One manifold feeds four hoses on a crop-spraying drone, and all four must run equally. This part connects one hose and sets its flow. The datum is the manifold's flat side face.

- Manifold: PVC, with an M5 port square to the face, tapped 12.7 mm deep.
- Hose: soft silicone, 3 mm bore, 5 mm outside, pushed on by hand and pulled off for cleaning.
- Flow: about 0.13 L/min of water at 0.1 bar, the same in every copy.
- A strainer with 0.6 mm slots stands upstream.
- Liquid: dilute, water-based farm products.
- It is tightened with a spanner, with sealant on the thread.
- Make 160 a year.

Flow sets the smallest bore. At 0.1 bar water leaves at 4.5 m/s; with a coefficient of about 0.75, for a hole some four times as long as it is wide, 0.13 L/min needs about 0.65 mm², a 0.9 mm hole. The hole as drawn is 1 mm and passes about 0.16 L/min, a fifth too much: ORIFICE must be changed to 0.9 before the part is made. Round grains that pass the strainer's 0.6 mm slots pass this too.

Equal flow needs a true, repeatable hole, so I turn the part from free-cutting brass hexagon bar. The orifice is only 4 mm long, in the tip. Behind it the bore opens to 2 mm, which costs little pressure and avoids a long, thin drill.

The thread is 11.5 mm long including its relief, because PVC threads are soft and the port is deep enough. The hexagon is 7.94 mm across flats and 3 mm thick, and seats on the manifold.

A 3.2 mm stem with a single 4 mm crest stretches the 3 mm hose enough to hold, yet it pulls off by hand.

The part in OpenSCAD (millimetres):

```openscad
// Hose barb. M5, for 3 mm hose; its orifice shares the flow evenly.

$fn = 96;

barb_thread = 5;
barb_thread_l = 11.5;
barb_relief = [3.8, 1.5];  // diameter, width
barb_af = 7.938;
barb_hex_l = 3;
barb_l = 9;
barb_stem = 3.2;
barb_crest = 4;
barb_tip = 4;
barb_bore = 2;
orifice = 1;

r = barb_thread / 2;
tip = barb_hex_l + barb_l;
relief = barb_relief[0] / 2;
width = barb_relief[1];
eps = 0.01;

module hex() {
    cylinder(r = barb_af / 2 / cos(30), h = barb_hex_l, $fn = 6);
}

// Thread, relief and barb, joined through the hex
module turned() {
    rotate_extrude()
        polygon([
            [0, -barb_thread_l],
            [r - 0.5, -barb_thread_l],
            [r, 0.5 - barb_thread_l],
            [r, -width],
            [relief, -width],
            [relief, 0],
            [barb_stem / 2, barb_hex_l],
            [barb_stem / 2, tip - barb_tip],
            [barb_crest / 2, tip - barb_tip],
            [barb_crest / 2, tip - barb_tip + 0.5],
            [barb_stem / 2 - 0.2, tip],
            [0, tip]
        ]);
}

module bore() {
    translate([0, 0, -barb_thread_l - eps]) {
        cylinder(d = barb_bore, h = barb_thread_l + tip - barb_tip + eps);
        cylinder(d = orifice, h = barb_thread_l + tip + 2 * eps);
    }
}

difference() {
    union() {
        hex();
        turned();
    }
    bore();
}
```
